Two side frames of a small vehicle have to be held apart and square, and a control panel needs something to lie on. One member near the front and one near the rear do both.

The side frames are upright 2.5 mm steel webs, 496 mm apart over their outer faces; they can be pierced to suit. The panel's underside is at z = 397 above the floor. It is held by M5 screws from above, 165 mm to either side of the centre line. Battery fuse and terminals reach up to z = 366, and the clamp over the batteries to 367; the whole pack slides out to the rear, under the rear member.

Panel and electrics weigh about 5 kg. The worse load comes when the vehicle is hoisted: slings pull the lifting eye of each side frame inward with 370 N, 85 mm above the member's middle. Let one member take all of it. Frame and members are powder coated together; 240 members a year.

Hoisting bends the member with 370 × 85 = 31 N m and presses it with 370 N. At its weakest section, through a screw hole in the upper wall, a square tube of 25 × 25 × 2 mm has a section modulus of about 950 mm³, so it sees 33 MPa in bending and 2 in compression. It also fits the 30 mm between battery clamp and panel with 5 to spare, and gives the panel a flat seat.

It is sawn to 502 mm from stock S235. Both ends pass through the webs and stand out 3 mm, so they are welded all round from outside, where the torch has room. The square openings also keep the tube from turning while it is tacked.

A 2 mm wall is too thin for a good M5 thread. Two 7 mm holes in the upper wall, 165 mm from the middle, take flush rivet nuts, so the panel still lies flat. The lower wall stays whole.

The part in CadQuery (millimetres):

```python
"""Cross tube. Its ends stand through both webs, and are welded from outside.

Drawn about its middle, which lies 384.5 above the floor; x runs along the tube and z up.
"""

import cadquery as cq

SIDES = (1, -1)  # left, right
WEB_X = 248
TUBE = 25
TUBE_HALF = WEB_X + 3
RIVET_NUT = (7, 10)
PANEL_SCREW_X = 165


def block(w, h, length, r):
    """A block w by h along x, centred on the origin, with long edges of radius r."""
    return cq.Workplane("YZ").rect(w, h).extrude(length / 2, both=True).edges("|X").fillet(r)


tube = block(TUBE, TUBE, 2 * TUBE_HALF, r=4).cut(block(TUBE - 4, TUBE - 4, 2 * TUBE_HALF, r=2))

holes = (
    cq.Workplane("XY")
    .pushPoints([(side * PANEL_SCREW_X, 0) for side in SIDES])
    .circle(RIVET_NUT[0] / 2)
    .extrude(TUBE)
)

result = tube.cut(holes)
```
